A crane's travel drive pulls itself along by a wheel pressed up against the underside of a steel rail. This part is the wheel's running surface. It sits on a cast-iron rim, 150 mm in diameter and 56 mm wide, and must meet the rail 90 mm above the wheel's axis. The rail has a 22 mm slot along its middle, centred over the wheel. The wheel turns at 72 rpm in either direction, is pressed on with up to 2,740 N, and pulls 500 N while the pressure is as low as 2,360 N. Walls stand 42 mm to each side of the wheel's middle. The paint may be dusty or damp, at -15 to +40 °C. We need 1,500 a year.

The pull asks for a friction of 500 / 2,360 = 0.21 on paint, together with resistance to the edges of the slot. Polyurethane gives both and can be moulded straight onto the primed rim, so no separate ring has to be stretched on or held.

Rim and rail fix a thickness of 15 mm. I use the rim's full 56 mm, because the slot takes 22 mm out of the middle: what bears is about 14 mm on each side, with 2,740 / 28 = 98 N per millimetre of width. The bond has an easy task. The pull is 600 N at the rim's radius, on 26,000 mm².

The sides lean in by 1 mm each, to 54 mm at the tread, so that the tyre leaves both mould halves. The tread's edges are rounded by 2 mm. The tread itself is a plain cylinder.

The model, in FreeCAD:

```python
"""Tyre."""

import math

import FreeCAD as App
import Part
from FreeCAD import Vector

TYRE_D = 180
TYRE_W = 56
RIM_D = 150

w = TYRE_W / 2
radius = 2

# The outer corners are rounded from the sloping side to the tread
turn = math.pi / 2 - math.atan2(1, (TYRE_D - RIM_D) / 2)
centre_r = TYRE_D / 2 - radius
centre_z = w - 1 - radius * math.tan(turn / 2)
upper = [
    Vector(centre_r + radius * math.cos(a), 0, centre_z + radius * math.sin(a))
    for a in (turn, turn / 2, 0)
]
lower = [Vector(p.x, 0, -p.z) for p in reversed(upper)]

rim_low = Vector(RIM_D / 2, 0, -w)
rim_high = Vector(RIM_D / 2, 0, w)

# The half section (r, z)
half_section = Part.Wire([
    Part.LineSegment(rim_low, rim_high).toShape(),
    Part.LineSegment(rim_high, upper[0]).toShape(),
    Part.Arc(*upper).toShape(),
    Part.LineSegment(upper[2], lower[0]).toShape(),
    Part.Arc(*lower).toShape(),
    Part.LineSegment(lower[2], rim_low).toShape(),
])
tyre = Part.Face(half_section).revolve(Vector(0, 0, 0), Vector(0, 0, 1), 360)

result = tyre
Part.show(result)
```
